A wheeled robot cart has a bolted frame. This part ties its lower long side together and carries two of the castors. Measure x from the middle of the side, z up from the underside of the cross members, and depth from their end faces.

- Three cross members, 76 mm square, end here at x = −195, 0 and 195. Each has four M8 threads in a 38 mm square, centred at z = 38.
- Corner posts stand behind at x = ±391, with the same square of M8 screws.
- Castor sockets, 64 mm wide, bolt on outside at x = ±353, again with that square.
- The corner pieces begin at x = ±442.5. A side panel starts at z = 76.5, and the castor arms pass just below z = 0.
- Worst castor load: 1430 N upward, 74 mm inboard of the members' ends.
- Workshop floor, coolant splash, hands nearby. 300 a year.

The part is a flat bar with holes, so I laser-cut it from S235 plate and powder coat it. No bend or weld is needed.

Thickness follows from the castor. Its 1430 N acts 77 mm from the plate's middle, which is 110 N m. Two of the socket's four screws also clamp the post, so I count half of this on the plate. Of the socket's 64 mm width, the two 9 mm holes in a row of its screws leave 46 mm of plate. That gives 6 × 55,000 / (46 × 6²) = 199 MPa, below the steel's 235 MPa. A 4 mm plate would reach 448 MPa.

The height is 76 mm, like the members. The length of 884 mm leaves 0.4 mm at each corner piece. All holes are 9 mm, for M8. The socket's outer screws fall on the post's inner ones at x = ±372, so they share holes, and 24 are enough. The outline's edges are broken by 0.3 mm for hands and for the coat.

The part in build123d (millimetres):

```python
"""Lower side band."""

import math
from build123d import *

CLEAR = {3: 3.4, 4: 4.5, 5: 5.5, 6: 6.6, 8: 9, 10: 11}
EDGE_BREAK, WINDOW_RIM = 0.3, 200  # on the cut edges of the cart's outer sheet pieces, and of their windows with a longer rim than this
CART_X = 500
CHAMFER = 55
BAND = 76
BAND_THICK = 6
SCREW_SQUARE = 38
MEMBER_X = (-195, 0, 195)
POST_HOLE = 32.5
X = Vector(1, 0, 0)
Y = Vector(0, 1, 0)
UP = (Align.CENTER, Align.CENTER, Align.MIN)
CUT = Mode.SUBTRACT


def seat(at, way):
    """A place whose z points along way."""
    return Location(Plane(Vector(at), x_dir=Y if abs(way.X) > 0.99 else X - way * way.X, z_dir=way))


def boss(points, way, d, long, mode=Mode.ADD):
    with Locations(*[seat(p, way) for p in points]):
        Cylinder(d / 2, long, align=UP, mode=mode)


def drill(points, way, d, depth):
    """Holes into a face that looks along way."""
    boss(points, -way, d, depth, CUT)


def block(x, y, z, mode=Mode.ADD):
    with Locations((min(x), min(y), min(z))):
        Box(abs(x[1] - x[0]), abs(y[1] - y[0]), abs(z[1] - z[0]), align=Align.MIN, mode=mode)


def break_edges(sheet, thick, size):
    """Chamfers a sheet piece's outline and windows on both sides; with size 0 it stays as the laser leaves it."""
    broad = [face for face in sheet.faces() if 2 * face.area > thick * face.outer_wire().length]
    rims = [edge for face in broad for wire in face.wires() if wire.length > WINDOW_RIM for edge in wire.edges()]
    if size:
        chamfer([edge for edge in rims if rims.count(edge) == 1], size)


MITRE = BAND_THICK * math.tan(math.radians(22.5))
SIDE_HALF = CART_X - CHAMFER - MITRE
SIDE_POST = SIDE_HALF - POST_HOLE - SCREW_SQUARE / 2
SIDE_SOCKET = SIDE_POST - SCREW_SQUARE


def square(u, v=BAND / 2):
    return [(u + i * SCREW_SQUARE / 2, v + k * SCREW_SQUARE / 2) for i in (-1, 1) for k in (-1, 1)]


def on_band(spots, x=0):
    """Points on a band's outer face: x is outward, y along it, z up from its lower edge."""
    return [(x, u, v) for u, v in spots]


def make_band(half, squares, edge, more=()):
    with BuildPart() as p:
        block((-BAND_THICK, 0), (0.4 - half, half - 0.4), (0, BAND))
        drill(on_band([spot for u in squares for spot in square(u)] + list(more)), X, CLEAR[8], BAND_THICK)
        break_edges(p, BAND_THICK, edge)
    return p.part


lower = True
edge = EDGE_BREAK

sockets = [spot for side in (-1, 1) for spot in square(side * SIDE_SOCKET) if abs(spot[0]) < SIDE_SOCKET]

result = make_band(SIDE_HALF, (-SIDE_POST, *MEMBER_X, SIDE_POST), edge, sockets if lower else ())
```
